- Datum: the 2.5 mm rivet on which this hook turns. With the latch shut, the rivet is 4.9 mm out from the cabinet's side.
- The rivet sits in a lever 25 mm wide, which reaches 15 mm ahead of it. The hook must straddle the lever and let it fold flat.
- The hook pulls a lip on the door's edge. The lip is 23 mm wide and 1.2 mm thick, and leans forward at 40° to the door's side. Its tip is 48.1 mm ahead of the rivet and 0.6 mm further out.
- With the lever raised, a finger lays the hook over the lip or swings it clear. Laid down, it must find the lip by itself.
- Pull: 45 N shut, 55 N in closing, 110 N if one latch draws the door alone.
- Handled daily and wiped with water. 6,000 a year.

Daily handling and a small, steady pull point to 1.2 mm stainless steel 304, stamped and bent.

- The rear is a channel 28 mm wide, 25.6 mm inside, which leaves 0.3 mm beside the lever. Its web stops just ahead of the lever's nose, and only the two flanges run back to the rivet, so the lever can fold flat between them.
- The front edge curls round by 105° with an inside radius of 1.5 mm. The lip's tip nests in the curl, and the leg reaches back under the lip, so the pull holds the hook down.
- The leg is 4.8 mm long. It stands on the door's side when the hook is laid down, which brings the curl level with the lip.
- Reliefs 1.5 mm wide part curl and flanges, so that both can be bent. They leave a neck 23 mm wide. At 110 N, acting up to 2.7 mm from the sheet's middle, it sees 110 x 2.7 / 5.5 = 54 MPa in bending.

CAD program (CadQuery, mm):

```python
"""Latch hook. Origin on its rivet, x to the rear, z outward. On the shut latch it is turned 12 degrees about the rivet, curl toward the door."""

import math

import cadquery as cq

SHEET, BEND_R = 1.2, 1.2
BEND_OUT = SHEET + BEND_R
HOOK_W = 28
LATCH_HOLE = 2.7
HOOK_TOP = 13
HOOK_X = (-43, -13.5)
HOOK_SIDE = [(HOOK_X[0], 8, 1), (3, -5, 3.5), (5.5, 2, 3.5), (-8, 9.5, 2), (HOOK_X[1], 9.5, 0.6)]
CURL_X, CURL_R, CURL_ANGLE, CURL_LEG = -45.5, 1.5, 105, 4.8  # the leg stands on the door's side, with the curl level with the lip
CURL_RELIEF, HOOK_NECK = 1.5, 23  # bend reliefs behind the curl


def make_channel(width, web, side, holes):
    """Sheet bent to a U: its web's outer face at z = web, its flanges cut to the side view, with holes (x, z, d)."""
    way = 1 if side[0][1] > web else -1
    corners = [(side[0][0], web), *[(x, z) for x, z, _ in side], (side[-1][0], web)]
    inside = (
        cq.Workplane("XY")
        .box(4 * width, width - 2 * SHEET, 2 * (width - SHEET))
        .edges("|X")
        .fillet(BEND_R)
    )
    channel = (
        cq.Workplane("XY")
        .box(4 * width, width, 2 * width)
        .edges("|X")
        .fillet(BEND_OUT)
        .cut(inside)
        .translate((0, 0, web + way * width))
    )
    view = cq.Workplane("XZ").polyline(corners).close().extrude(width, both=True)
    for x, z, radius in side:
        view = view.edges(cq.selectors.NearestToPointSelector((x, 0, z))).fillet(radius)
    for x, z, d in holes:
        view = view.cut(cq.Workplane("XZ").moveTo(x, z).circle(d / 2).extrude(width, both=True))
    return channel.intersect(view)


def curl_point(radius, angle, leg=0):
    """Point (x, z) at a radius of the curl, turned by angle from its top, then leg further along the tangent."""
    a = math.radians(90 + angle)
    return (
        CURL_X + radius * math.cos(a) - leg * math.sin(a),
        HOOK_TOP - SHEET - CURL_R + radius * math.sin(a) + leg * math.cos(a),
    )


z = HOOK_TOP - SHEET / 2
curl_out = CURL_R + SHEET
curl = (
    cq.Workplane("XZ")
    .moveTo(HOOK_X[0] - CURL_RELIEF, HOOK_TOP)
    .lineTo(CURL_X, HOOK_TOP)
    .threePointArc(curl_point(curl_out, CURL_ANGLE / 2), curl_point(curl_out, CURL_ANGLE))
    .lineTo(*curl_point(curl_out, CURL_ANGLE, CURL_LEG))
    .lineTo(*curl_point(CURL_R, CURL_ANGLE, CURL_LEG))
    .lineTo(*curl_point(CURL_R, CURL_ANGLE))
    .threePointArc(curl_point(CURL_R, CURL_ANGLE / 2), (CURL_X, HOOK_TOP - SHEET))
    .lineTo(HOOK_X[0] - CURL_RELIEF, HOOK_TOP - SHEET)
    .close()
    .extrude(HOOK_W / 2, both=True)
)
neck = cq.Workplane("XY", origin=(HOOK_X[0] - CURL_RELIEF / 2, 0, z)).box(CURL_RELIEF, HOOK_NECK, SHEET)

result = make_channel(HOOK_W, HOOK_TOP, HOOK_SIDE, [(0, 0, LATCH_HOLE)]).union(neck).union(curl)
```
